Datum: motor axis and the outer face of the encoder's base, z = 0 outward, y up.

- Covers the encoder's board and carries the signal socket; 40,000 a year.
- Base: four posts, 5 mm in diameter and 4 mm high, tapped M2.5, at (±34.7, 18.5) and (±30.3, -14.3). A sponge gasket on the face works at 1.3 mm.
- Keep clear, with room for a key: screw heads of 7 mm at radius 39.5, on the diagonals.
- Up to z = 8.5, the cover round it leaves a bore of 89.5 mm.
- Inside: a 52 mm board with its flat side up at y = 20, connectors and wires up to z = 29.
- Signal socket facing up, axis at z = 24: flange 35 x 20 mm, four 2.2 x 6.5 tapping screws on 29 x 13.6 mm, body 12 mm in diameter and 6 mm deep.
- Coolant splash, IP65, warm.

A closed box with a socket seat on its side is one moulding in PBT-GF30, which stands coolant and heat. It parts at the rim. A slide forms the socket's flat, its holes and a small guard wall beside it.

The body is an octagon 70.6 mm across flats, so its diagonal sides pass just inside the four screw heads. It is 33 mm high with 2.2 mm walls and 1° of draft.

Pockets 2.7 mm deep sit over the 4 mm posts. The cap therefore stops 1.3 mm above the base, and the screws can't crush the gasket. They bear on 3 mm floors at the bottom of open wells, outside the sealed room.

The socket's seat is 35 mm wide and 37 mm above the axis. The pilot holes for its screws are 4.9 mm deep, more than the wall, so ribs inside close them against water.

The part in build123d (millimetres):

```python
"""Encoder cap. Its rim lies on z = 0, which is 1.3 above the outer face of the encoder's base; y is up.

STACK_AT, REAR_AT, END_AT, CAP_AT and SIGNAL_AT are distances behind the motor's mounting face.
"""

from build123d import *

FRONT_LEN = 28
STACK_LEN = 112  # the motor's stator, between its two housings
REAR_LEN = 40
STACK_AT = FRONT_LEN
REAR_AT = STACK_AT + STACK_LEN
END_AT = REAR_AT + REAR_LEN
CLEAR = {2.5: 2.7, 3: 3.4, 4: 4.5}  # ISO 273 clearance holes
SPONGE_GAP = 1.3
BASE_T = 5
CAP_AT = END_AT + BASE_T + SPONGE_GAP
CAP_FLATS, CAP_H, CAP_CORNER, CAP_DRAFT = 70.6, 33, 5, 1
UPPER_SCREW = (34.7, 18.5)
CAP_BOSS, CAP_BOSS_H, CAP_FIN_H = 9, 20, 28.5  # outside the wall, with two fins at the mouth of each
LOWER_SCREW, CAP_LOBE = (30.3, -14.3), 10.6
CAP_WALL, CAP_WELL, CAP_FLOOR = 2.2, 5.1, 3
CAP_POST_D = 5
CAP_POST_H = 4
CAP_PAD_W, CAP_PAD_TOP = 35, 37  # seat of the socket
GUARD, GUARD_AT = (2.4, 13, 7.5), 15  # wall beside the socket, from the cap's rim
SIGNAL_AT = 209
SIGNAL_SCREWS = (29, 13.6)
SIGNAL_REAR_D = 12
SIGNAL_PILOT, SIGNAL_RIB = 4.9, 6  # depth of the screws' holes, and of the ribs that close them inside
UP = (Align.CENTER, Align.CENTER, Align.MIN)
DOWN = (Align.CENTER, Align.CENTER, Align.MAX)


def level(z):
    return Plane.XY.offset(z)


def top_plane(y, z):
    """Faces up, y above the axis and z along it."""
    return Plane((0, y, z), x_dir=(1, 0, 0), z_dir=(0, 1, 0))


def octagon(flats, corner):
    with BuildSketch() as outline:
        RegularPolygon(flats / 2, 8, major_radius=False, rotation=22.5)
        fillet(outline.vertices(), corner)
    return outline.sketch


def tablet(length, width, corner=0):
    with BuildSketch() as outline:
        Rectangle(length, width)
        if corner:
            fillet(outline.vertices(), corner)
    return outline.sketch


def drafted(outline, z0, z1, angle):
    """The outline at z0, drawn to z1 with walls that lean in by the angle."""
    with BuildPart() as prism:
        extrude(level(z0) * outline, amount=abs(z1 - z0), dir=(0, 0, z1 - z0))
        draft([f for f in prism.faces() if abs(f.normal_at().Z) < 0.5], level(z0), angle if z1 > z0 else -angle)
    return prism.part


CAP_SCREWS = [(side * x, y) for x, y in (UPPER_SCREW, LOWER_SCREW) for side in (1, -1)]
SIGNAL_HOLES = [(i * SIGNAL_SCREWS[0] / 2, k * SIGNAL_SCREWS[1] / 2) for i in (1, -1) for k in (1, -1)]


def cap_outline():
    """Eight-sided, with the two lower corners filled out round their screws."""
    ledge = LOWER_SCREW[1] - CAP_LOBE / 2
    with BuildSketch() as outline:
        add(octagon(CAP_FLATS, CAP_CORNER))
        with Locations((0, LOWER_SCREW[1])):
            RectangleRounded(CAP_FLATS, CAP_LOBE, 3)
        fillet([v for v in outline.vertices() if abs(v.Y - ledge) < 0.01 and abs(v.X) < LOWER_SCREW[0] + 1], 2)
    return outline.sketch


def cap_boss():
    """About its screw, with the wall toward -x."""
    with BuildPart() as boss:
        with Locations((-2, 0)):
            add(drafted(tablet(CAP_BOSS + 4, CAP_BOSS, CAP_BOSS / 2 - 0.2), 0, CAP_FIN_H, 0.6))
        with Locations((CAP_BOSS / 2 - 0.5, 0)):
            add(drafted(tablet(CAP_BOSS, CAP_BOSS + 2), CAP_FIN_H, CAP_BOSS_H, 2), mode=Mode.SUBTRACT)
    return boss.part


def signal_seat():
    """The hole for the signal socket, and the pilot holes for its screws."""
    with BuildPart() as seat:
        Cone(SIGNAL_REAR_D / 2 + 0.15, SIGNAL_REAR_D / 2 + 0.25, CAP_WALL + 1, align=DOWN)
        with Locations(*SIGNAL_HOLES):
            Cone(0.87, 0.93, SIGNAL_PILOT, align=DOWN)
    return seat.part


CAP_POCKET_R, CAP_POCKET_H = CAP_POST_D / 2 + 0.35, CAP_POST_H - SPONGE_GAP
CAP_SEAT = CAP_POCKET_H + CAP_FLOOR  # where the screws' heads bear

ceiling, socket = CAP_H - CAP_WALL, top_plane(CAP_PAD_TOP, SIGNAL_AT - CAP_AT)
near, far = CAP_PAD_W / 2, -CAP_PAD_W / 2 - GUARD[0] - 0.8
with BuildPart() as room:
    add(drafted(octagon(CAP_FLATS - 2 * CAP_WALL, CAP_CORNER - CAP_WALL), 0, ceiling, CAP_DRAFT))
    fillet(room.edges().group_by(Axis.Z)[-1], 0.8)
    with Locations((0, CAP_PAD_TOP - CAP_WALL - 3)):  # under the socket's pad
        add(drafted(tablet(SIGNAL_SCREWS[0] - 4.4, 6, 1.2), 0, ceiling - 1, 0.6))
    with Locations(*[(side * (SIGNAL_SCREWS[0] / 2 + 1), CAP_PAD_TOP - SIGNAL_RIB + 2) for side in (1, -1)]):
        add(drafted(tablet(6.4, 4.4, 1), ceiling, SIGNAL_AT - CAP_AT - SIGNAL_SCREWS[1] / 2 - 2.5, 0.6), mode=Mode.SUBTRACT)
    with Locations(*CAP_SCREWS[2:]):
        Cone(CAP_POCKET_R + 1.6, CAP_POCKET_R + 2, ceiling, align=UP, mode=Mode.SUBTRACT)
with BuildPart() as cap:
    add(drafted(cap_outline(), 0, CAP_H, CAP_DRAFT))
    fillet(cap.edges().group_by(Axis.Z)[-1], 1.1)
    with Locations(*[Pos(x, y) * Rot(0, 0, angle) for (x, y), angle in zip(CAP_SCREWS, (45, 135))]):
        add(cap_boss())
    with BuildSketch(top_plane(CAP_PAD_TOP, 0)):  # pad for the socket
        Polygon((near + 0.4, 0), (-near - 0.4, 0), (-near, -CAP_H), (near, -CAP_H), align=None)
    extrude(amount=10, dir=(0, -1, 0))
    with Locations((far + GUARD[0] - 0.3, CAP_PAD_TOP)):  # shelf under the guard, on the far side
        add(drafted(tablet(2 * GUARD[0], 2 * CAP_WALL), 0, GUARD_AT + GUARD[1] / 2 + 0.5, 0.7))
    split(bisect_by=top_plane(CAP_PAD_TOP, 0), keep=Keep.BOTTOM)
    with Locations(top_plane(0, GUARD_AT).location * Pos(far + GUARD[0] / 2 + 0.3, 0)):
        add(drafted(tablet(*GUARD[:2], 0.8), CAP_PAD_TOP, CAP_PAD_TOP + GUARD[2], 2))
    add(room.part, mode=Mode.SUBTRACT)
    with Locations(*CAP_SCREWS):
        Cone(CAP_POCKET_R + 0.05, CAP_POCKET_R, CAP_POCKET_H, align=UP, mode=Mode.SUBTRACT)
    with Locations(*[(x, y, CAP_SEAT) for x, y in CAP_SCREWS]):
        Cylinder(CLEAR[2.5] / 2 + 0.15, CAP_FLOOR, align=DOWN, mode=Mode.SUBTRACT)
        Cone(CAP_WELL / 2, CAP_WELL / 2 + 0.3, CAP_H - CAP_SEAT, align=UP, mode=Mode.SUBTRACT)
    with Locations(socket):
        add(signal_seat(), mode=Mode.SUBTRACT)

result = cap.part
```
